Each folding implement in a hammer handle needs a spring that holds it shut and also holds it open. There are six per tool, so 600,000 a year.

Datum: the implements' pivot, x toward the hammer head, y toward the spine. The spring bears on the implement's tang just above the pivot, at y = 5.8 at rest. As the implement swings, the tang's round lifts it by 1.5 mm. We want about 40 N at rest and no lasting set at full lift. A 3 mm pin at (47, 10.5) holds the spring down from above. Beyond it, the hammer head offers a seat that slopes at 28 degrees to the x axis, away from the spine, and ends near (72, 2).

Side room is 1.8 mm at the tightest. A lock lever passes above, at y = 11 over the pivot and y = 9.5 at x = 40. Grease and damp are to be expected.

This is a beam on three supports: head seat, pin and tang. It is bent edgewise from spring-hard 301 stainless flat wire, which resists rust and needs no heat treatment after bending.

The wire is 1.7 mm wide, to run free in 1.8 mm, and 3.2 mm high. Its top then lies at y = 9, just under the pin and 0.5 mm below the lever at x = 40. The tip reaches 1.6 mm past the pivot, 48.6 mm from the pin. Bent 3 degrees further at the pin than it sits, it presses with about 40 N, and with 64 N at full lift. The stress there is at most 6 × 64 × 48.6 / (1.7 × 3.2²) = 1,070 MPa. Full-hard 301 may yield from 965 MPa and take a set, so the wire must be ordered harder, with a proof stress of at least 1,300 MPa.

Two bends of 15 mm radius, 3 and 25 degrees as it sits, and 6 and 25 as made, lay the tail on its sloping seat. The tip's lower edge has a 0.4 mm chamfer where it rides on the tang.

The part in OpenSCAD (millimetres):

```openscad
// Back spring, drawn as it sits in the tool; it is made with 6 degrees at the pin, not 3.
//
// The pivot lies at (157, 0), and x runs away from the hammer head, against the brief's x.

$fn = 96;

PIVOT = [157, 0];
// high, wide, and the underside's place
WIRE_H = 3.2;
WIRE_W = 1.7;
WIRE_Y = 5.8;
WIRE_TIP = PIVOT[0] + 1.6;
TIP_CHAMFER = 0.4;
WIRE_PIN_X = 110;
// from the pin to the tail
WIRE_R = 15;
WIRE_LEGS = [16, 3];
WIRE_BENDS = [3, 25];

function along(angle) = [cos(angle), sin(angle)];
function across(angle) = [-sin(angle), cos(angle)];

// The points of an arc, with angles measured from the y axis.
function arc(centre, r, from, to) =
    let (steps = ceil($fn * abs(to - from) / 180))
    [for (i = [0:steps]) centre + r * across(from + (to - from) * i / steps)];

// The line of a back spring, from its tip to its tail, offset from its centre line.
function spring_line(offset, tip) =
    let (
        y = WIRE_Y + WIRE_H / 2,
        r = WIRE_R + offset,
        angle_1 = WIRE_BENDS[0],
        angle_2 = angle_1 + WIRE_BENDS[1],
        centre_1 = [WIRE_PIN_X, y - WIRE_R],
        centre_2 = centre_1 - WIRE_LEGS[0] * along(angle_1),
        tail = centre_2 - WIRE_LEGS[1] * along(angle_2) + r * across(angle_2)
    )
    concat(
        [[tip, y + offset]],
        arc(centre_1, r, 0, angle_1),
        arc(centre_2, r, angle_1, angle_2),
        [tail]
    );

function reverse(points) = [for (i = [len(points) - 1:-1:0]) points[i]];

top = spring_line(WIRE_H / 2, WIRE_TIP);
under = spring_line(-WIRE_H / 2, WIRE_TIP - TIP_CHAMFER);

module back_spring() {
    linear_extrude(height = WIRE_W, center = true)
        polygon(concat(top, reverse(under), [[WIRE_TIP, WIRE_Y + TIP_CHAMFER]]));
}

back_spring();
```
